Behind the cells of a solar module, a layer must bond the circuit to the backsheet and fill every hollow between them.

- It covers a glass of 2272 x 1128 mm. Datum: the glass centre, x across, y along.
- Six flat conductors, 8 mm wide and 0.2 mm thick, pass through it at y = -44 and x = ±21, ±347 and ±389 mm. Connection boxes cover these places only.
- Elsewhere the conductors lie under it, with their backs 0.54 mm behind the cells' middle plane.
- With the 0.35 mm backsheet, it must leave 0.5 mm of insulation over them.
- Laminated at 145 °C under vacuum; then -40 to +85 °C outdoors.
- 500,000 a year.

The layer has to flow round wires and ribbons in the laminator and then stay soft, so it is a polyolefin elastomer film (TPE) that melts and cures there.

Thickness comes from the conductors. Their backs stand 0.54 mm behind the cells' middle plane. At 0.7 mm the film leaves 0.16 mm over them, and with the 0.35 mm backsheet that makes 0.51 mm of insulation.

The film is one unbroken sheet except for six round openings of 12 mm, one for each conductor. An 8 mm ribbon has 2 mm to spare on each side, and all the openings lie where a box will cover them. Round holes suit a hollow punch.

It is cut from the roll, laid oversize and trimmed to 2272 x 1128 mm after lamination, so the cut on the line need not be exact.

The model, in FreeCAD:

```python
"""Rear film. Covers the whole circuit; the lead-outs pass it only under the boxes."""

import FreeCAD as App
import Part
from FreeCAD import Vector

LENGTH, WIDTH = 2278, 1134
EDGE = 3
SHEET_L, SHEET_W = LENGTH - 2 * EDGE, WIDTH - 2 * EDGE
REAR_T = 0.7
COLUMN_PITCH = 184
POLE_X = 21
BOX_Y = -69
RISER_Y = 25
RISER_HOLE = 12
SIDES = (-1, 1)
FEET = [(2 * k * COLUMN_PITCH + s * POLE_X, 0) for k in (-1, 0, 1) for s in SIDES]
RISERS = [(x, BOX_Y + RISER_Y) for x, _ in FEET]
thickness = REAR_T
holes = RISERS

sheet = Part.makeBox(SHEET_W, SHEET_L, thickness, Vector(-SHEET_W / 2, -SHEET_L / 2, 0))
sheet = sheet.cut([Part.makeCylinder(RISER_HOLE / 2, thickness + 2, Vector(x, y, -1)) for x, y in holes])

result = sheet
Part.show(result)
```
